- Carries the glass code disc of an optical encoder on a motor shaft, at 2500 r/min.
- Datum: the disc's face away from the motor, z = 0, positive away from the motor.
- Shaft stub: 5.994 mm across, ending at z = 6.6.
- Disc: 0.5 mm thick, bore 9 mm. It is shifted under a microscope until its track runs true to the hub's bore, then bonded.
- Optical reader: starts 7 mm from the axis and stands up to z = 3 on one side.
- Cover: inner face at z = 7.6.
- The hub is set along the shaft with a gauge and then locked by a tool that comes in from the side, above the reader.
- 20,000 a year.

Running true matters most here, so the hub is turned from brass C360, with a bore reamed to 6 mm for the ground stub. Brass cuts cleanly and takes a small thread well.

A spigot of 8.9 mm enters the disc's 9 mm bore. The 0.1 mm of play is there on purpose: the disc is centred by eye on its track, not by its bore. The 12 mm body gives it a shoulder about 1.5 mm wide for the adhesive, and the spigot is 2 mm long.

The body is 6.8 mm long, which leaves 0.8 mm to the cover. Its length comes from the locking screw. An M3 hole with its axis at z = 4.5 has its lower edge at z = 3, level with the reader's top, so a key can pass over the reader. The wall is 3 mm thick, so an M3 × 3 set screw ends flush. Locking by screw lets the hub stay exactly where the gauge put it.

CAD program (CadQuery, mm):

```python
"""Code hub. Here z is 0 at the end away from the motor and runs toward the motor; the disc's face, the brief's datum, lies at z = 6.8."""

import cadquery as cq

EDGE = 0.3
STUB_D = 6
CODE_HUB_D, CODE_HUB_L, CODE_SPIGOT_L, SET_SCREW, SET_SCREW_Z = 12, 6.8, 2, 3, 2.3  # the set screw lies above the optical reader, in reach from the side
DISC_BORE = 9
DISC_PLAY = 0.1

bore, outer, spigot, top = STUB_D / 2, CODE_HUB_D / 2, (DISC_BORE - DISC_PLAY) / 2, CODE_HUB_L + CODE_SPIGOT_L
hub = (
    cq.Workplane("XZ")
    .polyline([
        (bore, EDGE), (bore + EDGE, 0), (outer - EDGE, 0), (outer, EDGE), (outer, CODE_HUB_L), (spigot, CODE_HUB_L),
        (spigot, top - EDGE), (spigot - EDGE, top), (bore + EDGE, top), (bore, top - EDGE),
    ])
    .close()
    .revolve(360, (0, 0, 0), (0, 1, 0))
)
set_screw = cq.Workplane("YZ", origin=(0, 0, SET_SCREW_Z)).circle(SET_SCREW / 2).extrude(CODE_HUB_D)

result = hub.cut(set_screw)
```
